Two cranks, one at each end of a common shaft, push and pull the wires that beat a model turtle's front flippers; the product sells 300 a year, so 600 cranks are needed. Each fits a 2.97 mm seat 4.6 mm long, with a flat 1.1 mm from the axis facing away from the throw, and carries a ball at 12 mm throw, its centre 6.8 mm out from the seat's shoulder, held by an M1.6 screw that reaches 4.4 mm inward from the ball's centre. The wire pushes the ball with up to 9.3 N, the drive puts up to 0.1 N m through a crank at about 17 rpm, and a cover lies 17 mm below the shaft's axis.

The ball's collar puts its centre 2.2 mm above the face it stands on, so the crank is 6.8 − 2.2 = 4.6 mm thick, flush with the end of the shaft. The ball's screw then has 2.2 mm of thread in the crank. That is little, and brass holds it better than a plastic would.

The outline is two circles joined by tangents, milled from brass flat. The 9 mm hub gives an M2 set screw 3 mm of thread between its rim and the bore, with 1.3 mm of metal on each side of its hole. The outer end is only 5 mm across, so its lowest point is 14.5 mm below the axis and clears the cover by 2.5 mm.

Strength does not set the arm's size: 0.1 N m at the hub gives only a few MPa. The set screw enters opposite the arm and meets the flat there.

The model, in FreeCAD:

```python
"""Wire crank."""

import FreeCAD as App
import Part
from FreeCAD import Vector
from math import acos, atan2, cos, hypot, pi, sin

BORE = 3
CRANK_T = 4.6
CRANK_HUB_D = 9
CRANK_END_D = 5
WIRE_THROW = 12
SET_D = 2
LEAD_IN = 0.3
THREAD = 1.6


def bore(d, deep):
    """A hole up from z = 0, with a lead-in at its mouth."""
    hole = Part.makeCylinder(d / 2, deep)
    return hole.fuse(Part.makeCone(d / 2 + LEAD_IN, d / 2, LEAD_IN))


def shaft_seat(part, deep, set_z, hub_d):
    """The bore of a gear or crank, entered from z = 0, and the hole for its set screw, which comes from -x."""
    set_hole = Part.makeCylinder(SET_D / 2, hub_d, Vector(0, 0, set_z), Vector(-1, 0, 0))
    return part.cut(bore(BORE, deep)).cut(set_hole)


def lever_outline(a, ra, b, rb):
    """Two circles and the tangents between them."""
    line, lean = atan2(b[1] - a[1], b[0] - a[0]), acos((ra - rb) / hypot(b[0] - a[0], b[1] - a[1]))

    def on(c, r, t):
        return Vector(c[0] + r * cos(line + t), c[1] + r * sin(line + t), 0)

    return Part.Face(Part.Wire([
        Part.LineSegment(on(a, ra, -lean), on(b, rb, -lean)).toShape(),
        Part.Arc(on(b, rb, -lean), on(b, rb, 0), on(b, rb, lean)).toShape(),
        Part.LineSegment(on(b, rb, lean), on(a, ra, lean)).toShape(),
        Part.Arc(on(a, ra, lean), on(a, ra, pi), on(a, ra, -lean)).toShape(),
    ]))


outline = lever_outline((0, 0), CRANK_HUB_D / 2, (WIRE_THROW, 0), CRANK_END_D / 2)
crank = outline.extrude(Vector(0, 0, CRANK_T))
crank = shaft_seat(crank, CRANK_T, CRANK_T / 2, CRANK_HUB_D)
crank = crank.cut(Part.makeCylinder(THREAD / 2, CRANK_T, Vector(WIRE_THROW, 0, 0)))

result = crank.removeSplitter()
Part.show(result)
```
